This piece turns a corner: it joins a robot's elbow joint to its forearm. Take the crossing of the elbow axis (y) and the forearm axis (x) as the datum.

The elbow's output ends in a spigot of 107.94 that reaches 12 past the plane y = -62 into your part. It has twelve M4 threads, 6.25 inside that plane, at 15° and every 30°, and a 5 mm dowel hole on the side toward the forearm. The fixed joint housing, 118 across, stands 0.5 behind the same plane, and your part turns past it.

The forearm's spigot is 86.94 and reaches 9 past x = 100. It has twelve M3 threads, 4.75 inside, in the same pattern, and a 4 mm dowel hole toward +y.

A braked stop puts 288 N·m about the elbow axis. Wires with plugs up to 9.7 across pass through. People work beside the arm, so no sharp edges. We build 80 a year.

Two sockets at right angles with a clear way for wires between them suit a hollow casting. Milling from solid would cut most of the block away, and 80 a year don't pay for a die. So it is sand cast in A356 round one core.

The outside is a dome of radius 52 at the corner, which widens to 118 at the elbow and runs out as a neck to 97 at the forearm. The dome's wall is 5. Both sockets are turned, 108 and 87 in bore, with a 2.5 shoulder behind each.

The forearm socket is the weakest ring: 97 outside, 87 inside. There 288 N·m gives 288,000 / 31,600 = 9 MPa, or about 12 where the countersinks take a quarter of the ring. Countersunk screws lie below the surface. Both mouths stand 0.5 back from their planes, which leaves a 1 mm running gap at the elbow.

Turning alone would leave the outer rim of each mouth a sharp edge beside people's hands, so both rims have a 0.5 chamfer. Pattern and core box give two cast corners a radius of 3. Outside, where the neck meets the elbow's ring, a square corner could tear as the casting shrinks. Inside, where the two ways meet and the wires turn, a square edge would chafe them. The program draws both corners square, so the foundry's order states the radius: a fillet strip in the pattern's corner, and a rounded edge in the core box.

The part in CadQuery (millimetres):

```python
"""Elbow bend."""

import math
import cadquery as cq

CLEAR = {3: 3.4, 4: 4.5, 5: 5.5, 6: 6.6, 8: 9, 12: 13.5}
SUNK_HEAD = {3: 6.72, 4: 8.96, 5: 11.2, 12: 26.88}
LEAD_IN = 0.5


class Size:
    """One size of joint."""

    def __init__(self, d, socket, spigot, screw, dowel):
        self.d = d  # housing and stub
        self.r = d / 2
        self.socket = socket  # bore of the stub
        self.spigot = spigot  # how far a spigot enters it
        self.screw = screw  # thread of the radial screws
        self.dowel = dowel  # diameter, length


MEDIUM = Size(d=118, socket=108, spigot=12, screw=4, dowel=(5, 10))
SMALL = Size(d=97, socket=87, spigot=9, screw=3, dowel=(4, 10))
PARTING = 0.5  # each housing stands back this far from a parting line
RADIAL_SCREWS, HEAD_SINK = 12, 0.2
LINK_WALL = 5
ELBOW_OFFSET, ELBOW_L, ELBOW_DOME = 62, 100, 52


def sunk_hole(j, depth, z):
    """Cutter for a radial screw with a 90 degree countersunk head, on the +x side."""
    clear, head = CLEAR[j.screw] / 2, SUNK_HEAD[j.screw] / 2
    return (
        cq.Workplane("XZ", origin=(j.r - HEAD_SINK, 0, z))
        .polyline([(-depth, 0), (-depth, clear), (clear - head, clear), (0, head), (depth, head), (depth, 0)])
        .close()
        .revolve(360, (0, 0), (1, 0))
    )


def socket_cutter(j):
    """A socket that opens along +z, with its parting line at z = 0, and its radial holes."""
    bore = j.socket / 2
    depth = j.r - bore + 0.5
    z = -(j.spigot + PARTING) / 2
    cutter = (
        cq.Workplane("XZ")
        .polyline([(0, -j.spigot), (bore, -j.spigot), (bore, -PARTING - LEAD_IN),
                   (bore + LEAD_IN, -PARTING), (bore + LEAD_IN, 0), (0, 0)])
        .close()
        .revolve(360, (0, 0), (0, 1))
    )
    screw = sunk_hole(j, depth, z)
    for k in range(RADIAL_SCREWS):
        cutter = cutter.union(screw.rotate((0, 0, 0), (0, 0, 1), (k + 0.5) * 360 / RADIAL_SCREWS))
    # The reamed dowel between two of the screws: it clocks the links, and so fixes each axis's zero.
    dowel = cq.Workplane("YZ", origin=(j.r - HEAD_SINK, 0, z)).circle(j.dowel[0] / 2).extrude(depth, both=True)
    return cutter.union(dowel)


ELBOW_ENDS = (
    (MEDIUM, cq.Plane(origin=(0, -ELBOW_OFFSET, 0), xDir=(1, 0, 0), normal=(0, -1, 0))),
    (SMALL, cq.Plane(origin=(ELBOW_L, 0, 0), xDir=(0, 1, 0), normal=(1, 0, 0))),
)


def elbow_body(inset=0, past=0):
    """The elbow bend's outside or, with an inset, its room: a dome away from the joint and a neck toward the forearm."""
    big, small = MEDIUM, SMALL
    dome, wide, narrow = ELBOW_DOME - inset, big.r - 1.5 * inset, small.r - 1.5 * inset
    face = past - PARTING
    big_face, small_face = -ELBOW_OFFSET - face, ELBOW_L + face
    mid = dome * math.sqrt(0.5)
    # pattern and core box give the corner between neck and ring a radius of 3; it is drawn square
    ring = (
        cq.Workplane("XY")
        .moveTo(0, dome)
        .threePointArc((mid, mid), (dome, 0))
        .lineTo(wide, big.spigot + 4 - ELBOW_OFFSET)
        .lineTo(wide, big_face + LEAD_IN)
        .lineTo(wide - LEAD_IN, big_face)
        .lineTo(0, big_face)
        .close()
        .revolve(360, (0, 0), (0, 1))
    )
    neck = (
        cq.Workplane("XY")
        .polyline([(0, 0), (0, dome - 2), (ELBOW_L - small.spigot - 6, narrow),
                   (small_face - LEAD_IN, narrow), (small_face, narrow - LEAD_IN), (small_face, 0)])
        .close()
        .revolve(360, (0, 0), (1, 0))
    )
    return ring.union(neck)


bend = elbow_body().cut(elbow_body(LINK_WALL, 2))
for j, end in ELBOW_ENDS:
    bend = bend.cut(cq.Workplane(obj=socket_cutter(j).val().moved(cq.Location(end))))

result = bend
```
